A hand-turned shaft lifts a tow tractor's drive wheels and needs two supports, both the same piece if possible, 240 a year. From the drive's swivel axis, with heights from the hall floor (mm), the shaft lies along y at z = 334.5 and turns in flanged bushes 36 outside. The supports stand at y = 58 and y = 284 on a steel bridge with its top at z = 205, which has a 205 round hole about the axis. An encoder plug, 12 across, and its lead leave along y at z = 290. A rail crosses above z = 402. The inner support takes 1.75 kN downward. The outer one holds two M8 stop screws at (x 13, z 312) and (16.7, 354.4), which take about 770 N when the key is turned with 20 N m.

The load lies in the support's own plane, so a flat plate does: 6 mm S235, laser-cut, standing on edge and welded at its feet.

At y = 58 the bridge's hole is still 169 mm wide. So the plate is an A with feet from x = 92 to 115 on each side, which stand about 6 mm clear of the hole's edge. Each foot is 23 × 6 mm; half of 1.75 kN presses it with about 6 MPa.

The arch's underside is at z = 300, 4 mm over the encoder's plug. This leaves 16.5 mm of plate under the 36 mm bush hole. The head ends at z = 372.5, 29 mm below the rail, with R20 corners.

Both M8 stop holes are in every plate, though only the outer one uses them, so that one cut piece serves both places.

The part in CadQuery (millimetres):

```python
"""Lift trestle."""

import math
import cadquery as cq

BRIDGE_T = 5
TRAVEL = 10
SPRING_CUP_Z = 92
SPRING_CUP_T = 8
POST_FLANGE = 10
POST_Z = SPRING_CUP_Z + SPRING_CUP_T
DRIVE_SPRING = {"wire": 7, "outer": 66, "active_coils": 5, "free_length": 128, "fitted_length": 80}
QUILL_Z = POST_Z + POST_FLANGE + DRIVE_SPRING["fitted_length"]
QUILL_L = 135
POST_WASHER = (42, 2.5)
POST_NUT_H = 7
POST_SHOULDER = QUILL_Z + QUILL_L + TRAVEL
HOUSING_Z = QUILL_Z + 10
LIFT = 8
LIFT_THROW = 10
LIFT_PAST = 10
ROLLER_D = 16
LIFT_DISC_Z = POST_SHOULDER + POST_WASHER[1] + POST_NUT_H
LIFT_Z = LIFT_DISC_Z + LIFT - LIFT_THROW - ROLLER_D / 2
TRESTLE_T = 6
TRESTLE_FOOT = (92, 115)
TRESTLE_ARCH = (30, 300)
TRESTLE_HEAD = (26, 38)
LIFT_BUSH = 36
LIFT_STOP_R = 26
LIFT_STOP_LEAD = 30


def at_y(y):
    """Sketch in x and z; extrudes toward -y."""
    return cq.Workplane("XZ", origin=(0, y, 0))


LIFT_SWING = 180 + LIFT_PAST
LIFT_STOPS = [(-LIFT_STOP_R * math.sin(a := math.radians(angle)), LIFT_Z - LIFT_STOP_R * math.cos(a)) for angle in (-LIFT_STOP_LEAD, LIFT_SWING + LIFT_STOP_LEAD)]


def make_lift_trestle():
    """It straddles the bridge's hole and the encoder's plug; the outer one carries the two stops.

    x and z are the brief's; the face drawn at y = 0 stands at y = 58 or y = 284, and the plate runs outward from it.
    """
    (inner, outer), (arch, under), (head, over), foot = TRESTLE_FOOT, TRESTLE_ARCH, TRESTLE_HEAD, HOUSING_Z + BRIDGE_T
    half = [(arch, under), (inner, foot), (outer, foot), (outer, foot + 10), (head, LIFT_Z + over)]
    trestle = at_y(TRESTLE_T).polyline(half + [(-x, z) for x, z in half[::-1]]).close().extrude(TRESTLE_T)
    trestle = trestle.edges("|Y").edges(">>Z").fillet(20)  # head
    trestle = trestle.edges("|Y").edges(">>Z[2]").fillet(15)  # arch
    trestle = trestle.edges("|Y").edges(">>Z[1]").fillet(5)  # feet
    bush = at_y(TRESTLE_T).center(0, LIFT_Z).circle(LIFT_BUSH / 2).extrude(TRESTLE_T)
    stops = at_y(TRESTLE_T).pushPoints(LIFT_STOPS).circle(8 / 2).extrude(TRESTLE_T)
    return trestle.cut(bush).cut(stops)


result = make_lift_trestle()
```
